This part rests on the back of a patient's finger and links it to the machine; four per machine, 2,400 a year.

A soft band, 13 x 1 mm, straps it to a finger about 17.5 mm thick. On top it takes a U-shaped spring clip. Datum: the centre of the U.
- The U's outside radius is 6.9 mm; the finger's line lies 25 degrees off the clip's base.
- Its two legs carry barbs, 19 mm apart over their tips, with catching faces 3.3 mm above the datum that slope down by 25 degrees toward the tips.
- The barbs cover 12.1 mm of the clip's width, and there the clip thins by 0.7 degrees a side, away from the plain part. On the remaining 2.6 mm the legs are plain, with a lip outside the back leg.

Pinching the legs must release it; otherwise it may neither rock nor slide sideways. A clenched finger pulls with up to 120 N. Neighbouring fingers are 23 mm away. It touches skin and is wiped often.

A snap joint that is used several times a day suits acetal: springy, slippery and easy to wipe. At 2,400 a year it is moulded, drawn across its width with 0.7 degrees of draft. Above the sole only the last 2.6 mm, in the other half of the mould, are straight; at so small a depth acetal comes free without draft. The sole itself tapers over its whole width, so that its edges can be rounded in one run, and there the mould parts at the rounding. Over the back hook the sole's top rises 0.03 mm against the draw; acetal springs past that.

The sole is 1.6 mm thick, 47 mm long and 14.7 mm wide, with rounded corners. Square edges on its underside would chafe the skin, so they are rounded to 0.5 mm all round. Above it a cradle of 7.1 mm radius beds the clip with 0.2 mm of play, which the draft of both parts widens to 0.5 mm at the far end, so the clip cannot rock by more than 3 degrees. The band passes through the 1.3 mm gap between sole and cradle, and a rib there props the cradle and keeps the band in place.

Two hooks catch the barbs by 0.65 mm at the parting line and, as the draft thins both parts, by 0.3 mm at the far end. Each takes 60 N, some 1.6 mm off its middle, and the barbs' slope pushes it outward with up to 60 x tan 25 = 28 N, 6 mm above its root. Together that is 264 N mm. The front hook's root, counted only over the barb's 12.1 mm and 2 mm thick on average, sees 33 MPa in bending and 2.5 in tension. Acetal yields at about 60 MPa, so it holds.

The back hook stops short of the clip's lip, and the front one is filled in beside its barb. Between them they block sliding both ways.

The part in build123d (millimetres):

```python
"""Finger shoe. The band passes between the sole and the cradle. The clip beds in the cradle with its barbs under the two hooks, so it cannot rock."""

import math
from build123d import *

LINK_T = 6
CHEEK_T = 2.6
CHEEK_Z = LINK_T + 0.1
CLIP_R = 5.3
CLIP_T = 1.6
CLIP_SPLAY = 20
BARB_AT = 6
BARB_H = 0.95
BARB_SLOPE = 25
SHOE_T, SHOE_BACK, SHOE_FRONT, SHOE_SKEW, HOOK_T = 1.6, -26, 21, 25, 1.8
CRADLE_T, CRADLE_PLAY, CRADLE_TOP, SHOE_EDGE, SHOE_CORNER = 1.3, 0.2, -2.9, 0.6, 2.4
SKIN_EDGE = 0.5  # the radius round the sole's underside
BAND_W = 13
BAND_T = 1
BAND_AT = 0.7
BAND_PLAY = 0.3
MOULD_DRAFT = 0.7


def polar(r, angle, x=0.0, y=0.0):
    return x + r * math.cos(math.radians(angle)), y + r * math.sin(math.radians(angle))


def tan(angle):
    return math.tan(math.radians(angle))


def outline(*corners):
    """A face through corners (x, y) or (x, y, radius)."""
    with BuildSketch() as sketch:
        with BuildLine():
            Polyline(*[c[:2] for c in corners], close=True)
        make_face()
        for c in corners:
            if len(c) > 2:
                fillet(sketch.vertices().sort_by_distance((*c[:2], 0))[0], c[2])
    face = sketch.sketch.face()
    return face if face.normal_at().Z > 0 else -face


def drafted(face, z0, z1):
    """The wall that stands on a face at z0, and thins with the mould's draft toward z1."""
    with BuildPart() as wall:
        extrude(Pos(0, 0, z0) * face, z1 - z0, dir=(0, 0, 1))
        draft([f for f in wall.faces() if abs(f.normal_at().Z) < 0.5], Plane((0, 0, z0), z_dir=(0, 0, z1 - z0)), MOULD_DRAFT)
    return wall.part


def on_leg(side, along, out):
    """A point of the clip's front (1) or back (-1) leg, measured along it and out from its inside face."""
    x, y = polar(along, 90 - CLIP_SPLAY, *polar(CLIP_R + out, -CLIP_SPLAY))
    return side * x, y


BARB_Y = on_leg(1, BARB_AT, CLIP_T)[1]
BARB_X = on_leg(1, BARB_AT, CLIP_T)[0] + BARB_H
HOOK_X, HOOK_Y = BARB_X + 0.2, BARB_Y + 0.1


def on_barb(side, x, up=0.0):
    """A point so far over the sloping face of a barb."""
    return side * x, BARB_Y + up - (x + BARB_H - BARB_X) * tan(BARB_SLOPE)


CRADLE_R = CLIP_R + CLIP_T + CRADLE_PLAY
SHOE_TOP = -CRADLE_R - CRADLE_T - BAND_PLAY - BAND_T


def on_shoe(along, up):
    """A point measured along the finger and up from the shoe's top face."""
    return polar(along, -SHOE_SKEW, *polar(SHOE_TOP + up, 90 - SHOE_SKEW))


sole = lambda x: SHOE_TOP / math.cos(math.radians(SHOE_SKEW)) - x * tan(SHOE_SKEW)
plate = outline(on_shoe(SHOE_BACK, 0), on_shoe(SHOE_BACK, -SHOE_T), on_shoe(SHOE_FRONT, -SHOE_T), on_shoe(SHOE_FRONT, 0))
nose, rake, back = on_leg(1, BARB_AT, CLIP_T)[0] + 0.3, 2.6, HOOK_X + HOOK_T
catch = lambda s, x: on_barb(s, x, HOOK_Y - BARB_Y)
hook = lambda s: outline((s * HOOK_X, sole(s * HOOK_X) - 0.5), catch(s, HOOK_X), catch(s, nose), (s * (nose + rake * tan(CLIP_SPLAY + 10)), HOOK_Y + rake),
                         (s * back, HOOK_Y + rake, SHOE_EDGE), (s * (back + 1), sole(s * (back + 1)) - 0.5))
edge = BAND_AT + BAND_W / 2 + BAND_PLAY
rib = outline(on_shoe(edge, -0.5), on_shoe(edge + 1.5, -0.5), on_shoe(edge + 1.5, -SHOE_TOP), on_shoe(edge, -SHOE_TOP))  # props the cradle, and keeps the band in place
web = outline(on_shoe(edge, -0.5), (HOOK_X, sole(HOOK_X) - 0.5), (HOOK_X, CRADLE_TOP), on_shoe(edge, -SHOE_TOP))
with BuildSketch() as cradle:
    Circle(CRADLE_R + CRADLE_T)
    with Locations((0, CRADLE_TOP)):
        Rectangle(2 * HOOK_X + HOOK_T, 2 * CRADLE_T)
        Rectangle(4 * HOOK_X, 2 * CRADLE_R, align=(Align.CENTER, Align.MIN), mode=Mode.SUBTRACT)
    Circle(CRADLE_R, mode=Mode.SUBTRACT)
with BuildSketch() as side:
    add([rib, cradle.sketch, hook(1), hook(-1)])
with BuildPart() as shoe:
    add(drafted(plate, CHEEK_Z + CHEEK_T, -LINK_T))  # the sole has one taper over its whole width, so its edges are rounded in one run
    corners = [Vector(*on_shoe(end, -SHOE_T / 2), z) for end in (SHOE_BACK, SHOE_FRONT) for z in (-LINK_T, CHEEK_Z + CHEEK_T)]
    fillet([min(shoe.edges(), key=lambda e: (e.center() - corner).length) for corner in corners], SHOE_CORNER)
    underside = max(shoe.faces(), key=lambda f: f.center().dot(Vector(*on_shoe(0, 0), 0)))
    fillet(underside.edges(), SKIN_EDGE)
    add(drafted(side.sketch, CHEEK_Z, -LINK_T))
    with BuildSketch(Plane.XY.offset(CHEEK_Z)):
        add([rib, web, cradle.sketch, hook(1), outline((HOOK_X, 0), (nose - 0.05, 1.5), (nose - 0.05, HOOK_Y), (HOOK_X, HOOK_Y))])
    extrude(amount=CHEEK_T, dir=(0, 0, 1))

result = shoe.part
```
